- Wall between a vacuum vessel and the motor below it. Magnets drive the rotor through this wall, so no shaft crosses it.
- Datum: rotor axis, lower face of the vessel's boss.
- Above: the boss is 136 mm across with a 90 mm well. An O-ring lies in its face between radii 47.5 and 51.5 mm.
- Below: the motor's housing, also 136 mm across with a 90 mm bore. Six M5 screws on a radius of 59 mm clamp it up to the boss, the first 30 degrees from the x axis.
- Magnets: two rings at radii 34 to 40 mm turn at 2,000 rpm. The upper faces run 0.8 mm above the datum, the lower ones 2.8 mm below it. Neither may touch.
- Load: 1 bar from below, with vacuum above.
- Water and ethanol vapour, up to 60 °C.
- 300 a year.

Between the magnets there are only 3.6 mm, and the wall must leave air on both sides while it carries 1 bar. I give it 2 mm, with 0.8 mm of air above and below.

Over the 90 mm well, with its edge free to tilt, it bows in the middle by 0.7 x 0.101 x 45⁴ / (193,000 x 2³) = 0.19 mm. Over the magnets, nearer the edge, I estimate at most 0.07 mm. A 1 mm plate would bow up to eight times as far, as much as 0.55 mm there, and could take two thirds of the upper gap.

The metal is 316 stainless. Ordinary steel would draw the magnets' field into itself, and aluminium would carry much stronger eddy currents, which brake and heat. It also stands the vapour without a coat.

A flat disc is enough, laser-cut from sheet, tumbled and passivated; the sheet's own smooth face seals on the O-ring. It is 136 mm across like its neighbours. The six 5.5 mm holes lie wholly outside the O-ring, so the screws can't become a leak.

The model, in FreeCAD:

```python
"""Closure plate. Z runs up the rotor axis from the plate's lower face; the brief's datum, the boss's face, is at z = 2."""

import FreeCAD as App
import Part
from FreeCAD import Vector

UP = Vector(0, 0, 1)
CLEAR = {3: 3.4, 4: 4.5, 5: 5.5}  # screw holes
BOSS_R = 68
CUP_SCREW_R = 59
CLOSURE_T = 2


def ring(r, count, start=0):
    return [App.Rotation(UP, start + 360 * i / count).multVec(Vector(r, 0, 0)) for i in range(count)]


CUP_SCREWS = ring(CUP_SCREW_R, 6, 30)


def holes(places, d, depth=7):
    """Holes at the places of fasteners."""
    return [Part.makeCylinder(d / 2, 2 * depth, p - UP * depth) for p in places]


part = Part.makeCylinder(BOSS_R, CLOSURE_T)
result = part.cut(holes(CUP_SCREWS, CLEAR[5]))
Part.show(result)
```
